This 40-tooth, module 1.5 spur gear is used three times in a rice former: two mesh with each other at 60.2 mm centres, one of those with a 20-tooth steel pinion at 45.2, and the third with 30-tooth idlers at 52.7. It slides onto a 10 mm shaft and is driven by a 4 × 26 mm cross pin; from the pin's centre, a retaining clip sits 18.1 mm outward, the mating teeth are available from 6 to 18 mm, and another gear pair overlaps it up to 5 mm, with teeth that come within 21.9 mm of its axis. On one shaft it also carries a sensing disc 23.5 mm out, held by two 2.9 mm tapping screws 15 mm off the axis, at right angles to the pin. Torque is 3 N m, 4.2 in a jam, and the yearly need is 4,500.

A jam puts 4.2 N m / 30 mm = 140 N on a tooth. With a 12 mm face that is 140/(12 × 1.5 × 0.39) = 20 MPa, which acetal carries, so the gear can be moulded rather than cut from metal.

The teeth sit at the outer end of a 21 mm hub, clear of the overlapping pair. A web 2.8 mm thick joins them to the hub, so no thick section sinks. The pin lies in a slot 5 mm deep: 4,200/18 = 233 N on each arm, over 8 × 4 mm, is 7.3 MPa. The slot is 30 mm overall: at 28 its round ends would begin 11.95 mm off the axis, and the pin's corners, even when broken by 0.3 mm, would foul them by 0.08 mm. The box round it reaches 17.2 mm from the axis, 4.7 mm clear of the overlapping pair. The bore is drilled to 10.1 after moulding, since it sets how true the gear runs.

The teeth stand a quarter pitch off the slot, so two gears from the same mould mesh with their pins in line. All three carry the disc's two bosses, which saves a second mould.

The model, in FreeCAD:

```python
"""Gear 60, named by its pitch diameter. z = 0 is the hub's inner end, 3 mm inward of the pin's centre, and z points outward; the pin lies along x.
GEAR_Z and DISC_Z are counted from a point further in on the shaft, and only their difference matters here."""

import FreeCAD as App
import Part
from FreeCAD import Vector
from math import acos, cos, degrees, pi, radians, sin, tan

DRAFT = 0.6
SHAFT_D = 10
BORE_PLAY = 0.1
PIN_D = 4
PIN_L = 26
GEAR_Z = 64.5
GEAR_L = 21
GEAR_FACE = 12
FEED_FACE = 8
SLOT_DEPTH = 5
GEAR_BORE = SHAFT_D + BORE_PLAY
MODULE = 1.5
FORM_TEETH = 40
FEED_TEETH = 45
BACKLASH = 0.24
DISC_SCREW_R = 15
DISC_Z = 91
SIDES = (-1, 1)


def polar(centre, length, angle):
    return centre[0] + length * cos(radians(angle)), centre[1] + length * sin(radians(angle))


def drafted(z, amount, taper, radius, first, *centres):
    """A tapered prism with equal arcs round the centres, counter-clockwise; the first arc starts at the angle first."""
    turn = 360 / len(centres)
    wires = []
    for height, r in ((z, radius), (z + amount, radius - abs(amount) * tan(radians(taper)))):
        edges = []
        for k, centre in enumerate(centres):
            a = first + k * turn
            start, middle, end = [Vector(*polar(centre, r, a + t), height) for t in (0, turn / 2, turn)]
            following = Vector(*polar(centres[(k + 1) % len(centres)], r, a + turn), height)
            edges += [Part.Arc(start, middle, end).toShape(), Part.LineSegment(end, following).toShape()]
        wires.append(Part.Wire(edges))
    return Part.makeLoft(wires, True, True)


def rect(z, u0, u1, v0, v1, radius, amount, taper):
    u0, u1 = sorted((u0, u1))
    left, right, low, high = u0 + radius, u1 - radius, v0 + radius, v1 - radius
    return drafted(z, amount, taper, radius, 0, (right, high), (left, high), (left, low), (right, low))


def discs(z, d, amount, taper, *places):
    end_r = d / 2 - abs(amount) * tan(radians(taper))
    direction = Vector(0, 0, 1 if amount > 0 else -1)
    return [Part.makeCone(d / 2, end_r, abs(amount), Vector(x, y, z), direction) for x, y in places]


def pin_slot(z, amount, taper, grow=0):
    """Round a shaft's cross pin, and so long that the round ends clear the pin's corners."""
    end_x = (PIN_L + 4 - PIN_D - BORE_PLAY) / 2
    return drafted(z, amount, taper, (PIN_D + BORE_PLAY) / 2 + grow, -90, (end_x, 0), (-end_x, 0))


def teeth_outline(z, teeth, first, backlash):
    """Involute teeth of 20 degrees with round roots, one of them centred on the angle first."""
    pitch_r = MODULE * teeth / 2
    base_r, radii = pitch_r * cos(radians(20)), (pitch_r - 0.9 * MODULE, pitch_r, pitch_r + MODULE)

    def involute(r):
        roll = acos(min(base_r / r, 1))
        return tan(roll) - roll

    def point(r, angle):
        return Vector(*polar((0, 0), r, angle), z)

    halves = [degrees((pi * MODULE / 2 - backlash) / (2 * pitch_r) + involute(pitch_r) - involute(r)) for r in radii]
    edges = []
    for k in range(teeth):
        a = first + k * 360 / teeth
        rising, falling = [[point(r, a + s * h) for r, h in zip(radii, halves)] for s in SIDES]
        edges.append(Part.Arc(*rising).toShape())
        edges.append(Part.LineSegment(rising[2], falling[2]).toShape())
        edges.append(Part.Arc(*falling[::-1]).toShape())
        edges.append(Part.Arc(falling[0], point(pitch_r - 1.25 * MODULE, a + 180 / teeth), point(radii[0], a + 360 / teeth - halves[0])).toShape())
    return Part.Face(Part.Wire(edges))


def gear_web_z(teeth):
    """The height of the web's middle. The overlapping pair, with FEED_TEETH, has its teeth at the pin's end; this gear has them at the other."""
    return FEED_FACE / 2 if teeth == FEED_TEETH else GEAR_L - GEAR_FACE / 2


def gear_slot():
    return pin_slot(0, SLOT_DEPTH, 0.5, 0.03)


def gear(teeth):
    """A moulded spur gear. Its teeth stand a quarter pitch off the pin slot, so that two alike mesh with their slots in line."""
    web_z, rim, hub = gear_web_z(teeth), MODULE * teeth / 2 - 5, SHAFT_D / 2 + 2.8
    half = min(web_z, GEAR_L - web_z)
    wheel = teeth_outline(web_z - half, teeth, 90 / teeth, BACKLASH / 2).extrude(Vector(0, 0, 2 * half))
    for s in SIDES:
        floor_z = web_z + s * 1.4
        recess = Part.makeCone(rim, rim + 0.2, half - 1, Vector(0, 0, floor_z), Vector(0, 0, s))
        floor_edges = [e for e in recess.Edges if abs(e.CenterOfMass.z - floor_z) < 0.01]
        wheel = wheel.cut(recess.makeFillet(0.8, floor_edges))
    wheel = wheel.multiFuse(
        discs(web_z, 2 * hub, GEAR_L - web_z, DRAFT, (0, 0))
        + discs(web_z, 2 * hub, -web_z, DRAFT, (0, 0))
        + [
            pin_slot(web_z, -web_z, DRAFT, 2.2),
            pin_slot(web_z, max(SLOT_DEPTH + 2.5 - web_z, 1), DRAFT, 2.2),
        ]
    ).removeSplitter()
    wheel = wheel.cut(gear_slot())
    if web_z > SLOT_DEPTH + 3:
        for s in SIDES:  # the box over the slot is cored from behind
            wheel = wheel.cut(rect(web_z + 1.4, s * (hub + 0.3), s * (PIN_L / 2 + 2), -PIN_D / 2, PIN_D / 2, 1.5, SLOT_DEPTH + 1 - web_z, 0.5))
    wheel = wheel.cut(Part.makeCylinder(GEAR_BORE / 2, GEAR_L))
    wheel = wheel.cut(Part.makeCone(SHAFT_D / 2 + 0.6, SHAFT_D / 2, 0.6))
    return wheel.removeSplitter()


DISC_SCREWS = [(0, s * DISC_SCREW_R) for s in SIDES]

web_z, top = gear_web_z(FORM_TEETH), DISC_Z - GEAR_Z
wheel = gear(FORM_TEETH)
wheel = wheel.multiFuse(discs(web_z, 6.4, top - web_z, 1, *DISC_SCREWS)).removeSplitter()  # bosses for the index disc
for hole in discs(top, 2.35, web_z - top, 0.5, *DISC_SCREWS):
    wheel = wheel.cut(hole)

result = wheel.removeSplitter()
Part.show(result)
```
